The grab's timing link turns on a pin held by two plates of the left shell. Distances run along the pin from the open face of the first plate: plate 0 to 12 mm, link eye 13 to 72, second plate 73 to 85. Bores are 32 mm. The eye has a hardened bush 25 mm long at each end, with a grease space between them.

If a shell jams, the link pulls with 183 kN. The pin must stay still in the plates. A 6 mm locking plate lies on the first plate's open face, its straight edge 11 mm from the pin's axis.

Only that open side can be reached, for fitting and for the grease gun, and stones fly about there. The grease goes in through an M6 nipple, which needs a recess 16 mm wide. We build 150 grabs a year.

Each plate carries 91.5 kN, 19.5 mm from the middle of its bush, so the 31.75 mm pin bends at 91.5 kN × 19.5 mm / 3,142 mm³ = 570 MPa. That calls for 42CrMo4, quenched and tempered, turned, with the shank induction hardened and ground for the bushes.

Everything else happens at the reachable end, which stands 12 mm out of the plate. A slot 6.5 mm wide, its floor 10.75 mm from the axis, takes the locking plate, which stops the pin from both sliding and turning. No head or nut is needed on the blind side, where the pin just ends 1.5 mm past the plate.

The nipple sits in a pocket 16 mm wide and 14 mm deep, out of the way of stones. A 5 mm bore leads to a 4 mm cross hole, 42.5 mm from the first plate's open face, at the space between the bushes. It opens on one side only, to weaken the pin less.

CAD program (OpenSCAD, mm):

```openscad
// Link pin. It is greased through its end, out of the load's way; the cross hole lies near the neutral axis when the grab is shut.
// The first plate's open face is z = 0, and z points out of it: plates and link eye lie at negative z.

$fn = 96;
eps = 0.01;

PIN_D = 32;
PIN_PLAY = 0.25;
END_PLAY = 0.5;
PIN_SPARE = 1.5;
RIB_T = 8;
LEVER_T = 12;
// from the grab's middle plane: the first plate's middle lies at INNER_LEVER_Y, the second's at -OUTER_LEVER_Y
OUTER_LEVER_Y = 83;
INNER_LEVER_Y = -(RIB_T + LEVER_T) / 2;
NIPPLE_POCKET = [16, 14];  // diameter, depth
NIPPLE_TAP = 8;
GREASE_D = 4;
HOLDER_T = 6;
HOLDER_BITE = 5;
FORK_OUT = OUTER_LEVER_Y + LEVER_T / 2;
LINK_Y = (INNER_LEVER_Y - OUTER_LEVER_Y) / 2;
LUG_FACE = INNER_LEVER_Y + LEVER_T / 2;
LINK_PIN_L = FORK_OUT + LUG_FACE + PIN_SPARE;
LINK_PIN_END = HOLDER_T + 6;
LINK_GREASE_AT = LINK_Y - LUG_FACE;
HOLDER_SLOT_X = PIN_D / 2 - HOLDER_BITE - END_PLAY / 2;

// Half a section (radius, z), to be revolved about Z.
module link_pin_profile() {
    shank = (PIN_D - PIN_PLAY) / 2;
    polygon([
        [0, -LINK_PIN_L],
        [shank - 1, -LINK_PIN_L],
        [shank, 2 - LINK_PIN_L],
        [shank, LINK_PIN_END - 1],
        [shank - 1, LINK_PIN_END],
        [0, LINK_PIN_END]
    ]);
}

// A hole down from the pin's outer end.
module end_hole(r, depth) {
    translate([0, 0, LINK_PIN_END - depth])
        cylinder(r = r, h = depth + eps);
}

module pin() {
    difference() {
        rotate_extrude() link_pin_profile();

        // holder slot
        translate([HOLDER_SLOT_X, -PIN_D / 2, -END_PLAY / 2])
            cube([PIN_D, PIN_D, HOLDER_T + END_PLAY]);

        // nipple pocket, thread and grease bore
        end_hole(NIPPLE_POCKET[0] / 2, NIPPLE_POCKET[1]);
        end_hole(3, NIPPLE_POCKET[1] + NIPPLE_TAP);  // M6
        end_hole(2.5, LINK_PIN_END - LINK_GREASE_AT + 2.5);

        // cross hole, from the bore out to -y
        translate([0, 0, LINK_GREASE_AT])
            rotate([90, 0, 0])
                cylinder(d = GREASE_D, h = PIN_D / 2);
    }
}

pin();
```
